Between the nose of a car-charging plug and its cable grip sits the hollow body that the cores run through, and a car wheel may roll over it with 5 kN. Its front takes a D-shaped skirt, 62 mm across and 55 mm over the flat, 28 mm long, which carries a 2 mm seal cord 14.5 mm behind the mouth and three 2.9 mm screws 6.5 mm behind it, at both sides and underneath. The cable leaves 40 degrees downwards from a point 143 mm behind and 23 mm below the mouth's centre, where a grip screws on by M42 x 1.5, is locked by a 2.9 mm screw at each side, and traps a cable clamp whose 32.2 mm spigot has flats 24.1 mm apart and whose 38.2 mm flange keeps a 35 x 2 mm O-ring on the neck's end, inside the grip's 38.6 mm bore; outdoors, 50,000 a year.

The wheel decides the wall. Glass-filled nylon cracks before it can yield all through, so the first crack counts. As a ring of 28 mm radius and 98 mm length at 100 MPa, a 4 mm wall would crack at π × (100 × 98 × 4²/6)/28 = 2.9 kN and miss the wheel's 5 kN by 2.1 kN. So the wall from the skirt's end to the knee is 6 mm, which bears π × (100 × 98 × 6²/6)/29 = 6.4 kN. It takes its room from the outside, not from the cores; only at the knee, where the outside comes down to the grip's 50 mm, does the hollow give way instead. In the mould 6 mm cools (6/4)² = 2.3 times as long as 4 mm. The 6.4 kN holds only without a seam, so the body is one moulding in glass-filled nylon, not two shells. A ring is a rough likeness of a bent, tapering body, so the wall still needs a test.

One core leaves through the mouth, so the hollow narrows all the way to the knee. The other leaves through the neck, which is short and straight for that reason. A ledge at the end of the front bore takes the push of the skirt, and a ramp at the mouth leads the seal in.

The neck's bore has two flats that key the clamp. They thicken the wall at the sides, which is where the blind holes for the lock screws go; beside the holes the wall is cored out to 3 mm.

The model, in FreeCAD:

```python
"""Handle."""

import math
import FreeCAD as App
import Part
from FreeCAD import Placement, Rotation, Vector

X, Y, Z = Vector(1, 0, 0), Vector(0, 1, 0), Vector(0, 0, 1)
DRAFT = 0.6
SLOPE = math.tan(math.radians(DRAFT))
PLAY = 0.2
NOSE_R = 31
FLAT_DROP = 7
NOSE_CORNER = 10
RIM_FILLET = 0.8
LEAD_IN = 0.5
EDGE = 0.3
SKIRT_LENGTH = 28
SKIRT_PLAY = 0.15
SEAL_GROOVE_W = 2.8
RAMP = 1.5
SIDE_SCREW_LENGTH = 8
HEAD_H = 2.4
TIP_ROOM = 0.7
PILOT_HOLE = 2.3
CLEAR_HOLE = 3.4
BOSS_D = 5.8
SIDE_SCREW_Z, SIDE_SCREW_R, SIDE_SCREW_ANGLES, COUNTERBORE = -6.5, 32.6, (0, 180, 270), 6.2
KNEE_Z, KNEE_Y, GRIP_ANGLE, WALL = -126, -9, 40, 3
# Sections: z, y, tilt, radius, drop. From the skirt's end to the knee they leave a wall of 6, to bear a car's wheel
HANDLE_SECTIONS = [(0, 0, 0, 35, 6.3), (-26, 0, 0, 36, 5.3), (-52, 0, 0, 34.2, 4.7), (-76, 0, 4, 32.6, 3.8),
                   (-96, -2, 15, 30.6, 2.3), (-113, -5.5, 28, 28.6, 1.2)]
ROOM_SECTIONS = [(-SKIRT_LENGTH, 0, 0, 29.4, 5.8), (-52, 0, 0, 28, 5), (-76, 0, 4, 26.4, 4), (-96, -2, 15, 24.4, 2.4),
                 (-112, -5.3, 28, 22.4, 1.3), (KNEE_Z, KNEE_Y, GRIP_ANGLE, 19, 0.2)]
CROWN_R, HANDLE_CORNER, ROOM_CORNER = 150, 15, 11
NECK_D = 42
NECK_LENGTH = 19
BORE_R = 16.3
KEY_FLAT = 12.4
SHUT_OFF_ANGLE = 3
THREAD_START = -5
NECK_SEAT_R = 17.8
LOCK_Z = -14
LOCK_R = 22.5
CORING_W, CORINGS = 19, [(-NECK_LENGTH, LOCK_Z - BOSS_D / 2), (LOCK_Z + BOSS_D / 2, THREAD_START - 2)]
GRIP_R = 25
FLANGE_R = 19.1
NECK_R = NECK_D / 2
NECK = (Placement(Vector(0, KNEE_Y, KNEE_Z), Rotation(X, 180 - GRIP_ANGLE))
        * Placement(Vector(0, 0, WALL + NECK_LENGTH), Rotation()))
SIDE_SCREWS = [Placement(Vector(), Rotation(Z, a)) * Placement(Vector(SIDE_SCREW_R, 0, SIDE_SCREW_Z), Rotation(Y, 90))
               for a in SIDE_SCREW_ANGLES]
LOCK_SCREWS = [Placement(Vector(), Rotation(Z, a)) * Placement(Vector(LOCK_R, 0, LOCK_Z), Rotation(Y, 90))
               for a in (0, 180)]


def d_shape(r, drop=FLAT_DROP, corner=None, crown=None):
    """A circle with a flat or crowned top; by default parallel to the nose's outline."""
    def mirrored(p):
        return Vector(-p.x, p.y, 0)

    corner = corner or NOSE_CORNER + r - NOSE_R
    top = r - drop
    if crown:
        low = top - crown  # height of the crown's centre
        y = (low ** 2 + (r - corner) ** 2 - (crown - corner) ** 2) / (2 * low)
    else:
        y = top - corner
    centre = Vector(math.sqrt((r - corner) ** 2 - y ** 2), y, 0)

    # ends of the right corner's arc, on the circle and on the top
    side = centre * (r / (r - corner))
    if crown:
        crown_centre = Vector(0, low, 0)
        upper = crown_centre + (centre - crown_centre) * (crown / (crown - corner))
        top_curve = Part.Arc(upper, Vector(0, top, 0), mirrored(upper))
    else:
        upper = Vector(centre.x, top, 0)
        top_curve = Part.LineSegment(upper, mirrored(upper))
    bisector = side + upper - centre * 2
    middle = centre + bisector * (corner / bisector.Length)

    curves = [Part.Arc(side, middle, upper), top_curve,
              Part.Arc(mirrored(upper), mirrored(middle), mirrored(side)),
              Part.Arc(mirrored(side), Vector(0, -r, 0), side)]
    return Part.Wire([c.toShape() for c in curves])


def turned(points):
    """A solid of revolution about Z through (radius, z) points."""
    outline = Part.makePolygon([Vector(r, 0, z) for r, z in [*points, points[0]]])
    return Part.Face(outline).revolve(Vector(), Z, 360)


def ruled_prism(sections):
    """A ruled solid between the nose's outlines at (z, radius)."""
    return Part.makeLoft([d_shape(r).translated(Vector(0, 0, z)) for z, r in sections], True, True)


def d_prism(r, start, end, lean):
    """The nose's outline from start to end; lean 1 widens it by the draft, -1 narrows it."""
    return ruled_prism([(start, r), (end, r + lean * SLOPE * abs(end - start))])


def faired(sections):
    """Closer sections, on a curve that rounds off the corners between the given ones."""
    def halfway(rows):
        return [[(u + v) / 2 for u, v in zip(a, b)] for a, b in zip(rows, rows[1:])]

    doubled = [row for row in sections for _ in range(2)]
    return [sections[0], *halfway(halfway(halfway(doubled))), sections[-1]]


def faired_loft(sections, corner, crown=None):
    """A smooth solid through (z, y, tilt, radius, drop) sections."""
    wires = []
    for z, y, tilt, r, drop in faired(sections):
        place = Placement(Vector(0, y, z), Rotation(X, -tilt))
        wires.append(d_shape(r, drop, corner, crown).transformed(place.toMatrix()))
    return Part.makeLoft(wires, True, False, False, 8)


def rounded_rectangle(x, z, width, height, r):
    """A rectangle with round corners, across the X axis and centred at height z."""
    arcs = []
    for i, (u, v) in enumerate([(1, 1), (-1, 1), (-1, -1), (1, -1)]):
        centre = Vector(x, u * (width / 2 - r), z + v * (height / 2 - r))
        angles = [math.radians(90 * i + a) for a in (0, 45, 90)]
        arcs.append(Part.Arc(*[centre + Vector(0, r * math.cos(a), r * math.sin(a)) for a in angles]))
    edges = []
    for arc, following in zip(arcs, arcs[1:] + arcs[:1]):
        edges += [arc.toShape(), Part.LineSegment(arc.EndPoint, following.StartPoint).toShape()]
    return Part.Wire(edges)


def neck_half(side):
    """Half of the neck's bore, open to the mouth (1) or to the rear (-1); its flats key the clamp"""
    length = WALL + NECK_LENGTH
    middle = NECK.multVec(Vector(0, 0, -length / 2))
    bore = Part.makeCylinder(BORE_R, length, Vector(0, 0, -length)).transformed(NECK.toMatrix())
    wide, narrow = KEY_FLAT + SLOPE * NECK_D / 2, KEY_FLAT - SLOPE * NECK_D / 2
    outline = Part.makePolygon([Vector(-wide, -NECK_D / 2, 0), Vector(wide, -NECK_D / 2, 0),
                                Vector(narrow, NECK_D / 2, 0), Vector(-narrow, NECK_D / 2, 0),
                                Vector(-wide, -NECK_D / 2, 0)])
    key = Part.Face(outline).extrude(Vector(0, 0, NECK_D))
    place = Placement(middle, Rotation(X, SHUT_OFF_ANGLE - 90 * side))
    return bore.common(key.transformed(place.toMatrix()))


def handle_room():
    """The hollow that is open to the handle's mouth"""
    room = faired_loft(ROOM_SECTIONS, ROOM_CORNER)
    room = room.multiFuse([d_prism(NOSE_R + SKIRT_PLAY, 0, -SKIRT_LENGTH, -1), neck_half(1)])
    lead_in = ruled_prism([(0, NOSE_R + LEAD_IN), (-RAMP, NOSE_R)])  # lead-in for the seal
    return room.fuse(lead_in).removeSplitter()


def handle_body():
    """The handle's outside, with its neck and the holes for its screws."""
    shoulder = -NECK_LENGTH - EDGE
    end = NECK.multVec(Vector(0, 0, shoulder))
    body = faired_loft([*HANDLE_SECTIONS, (end.z, end.y, GRIP_ANGLE, GRIP_R, PLAY)], HANDLE_CORNER, CROWN_R)
    body = body.makeFillet(RIM_FILLET, [e for e in body.Edges if e.CenterOfMass.z > -0.01])

    # M42 x 1.5 behind the O-ring's seat, which the clamp's flange closes to a groove
    neck = turned([(0, shoulder), (NECK_R, shoulder), (NECK_R, THREAD_START), (FLANGE_R, -SEAL_GROOVE_W), (NECK_SEAT_R, -SEAL_GROOVE_W),
                   (NECK_SEAT_R, 0), (0, 0)])
    body = body.fuse(neck.transformed(NECK.toMatrix())).removeSplitter()

    holes = []
    for screw in LOCK_SCREWS:  # blind, and outside the seal
        depth = SIDE_SCREW_LENGTH + TIP_ROOM
        hole = Part.makeCylinder(PILOT_HOLE / 2, 2 * depth, Vector(0, 0, -depth))
        holes.append(hole.transformed((NECK * screw).toMatrix()))

    depth = NECK_R - KEY_FLAT
    spread = depth * math.tan(math.radians(1))
    for angle in (0, 180):  # the wall over the flats is cored out beside each screw
        place = NECK * Placement(Vector(), Rotation(Z, angle))
        for start, stop in CORINGS:
            x, z, height = KEY_FLAT + WALL, (start + stop) / 2, stop - start
            coring = Part.makeLoft([
                rounded_rectangle(x, z, CORING_W, height, RIM_FILLET),
                rounded_rectangle(x + depth, z, CORING_W + 2 * spread, height + 2 * spread, RIM_FILLET + spread),
            ], True, True)
            holes.append(coring.transformed(place.toMatrix()))

    for screw in SIDE_SCREWS:
        holes.append(Part.makeCylinder(COUNTERBORE / 2, 2 * HEAD_H).transformed(screw.toMatrix()))
        holes.append(Part.makeCylinder(CLEAR_HOLE / 2, 2 * HEAD_H, Vector(0, 0, -HEAD_H)).transformed(screw.toMatrix()))
    return body.cut(holes)


result = handle_body().cut([handle_room(), neck_half(-1)])
Part.show(result)
```
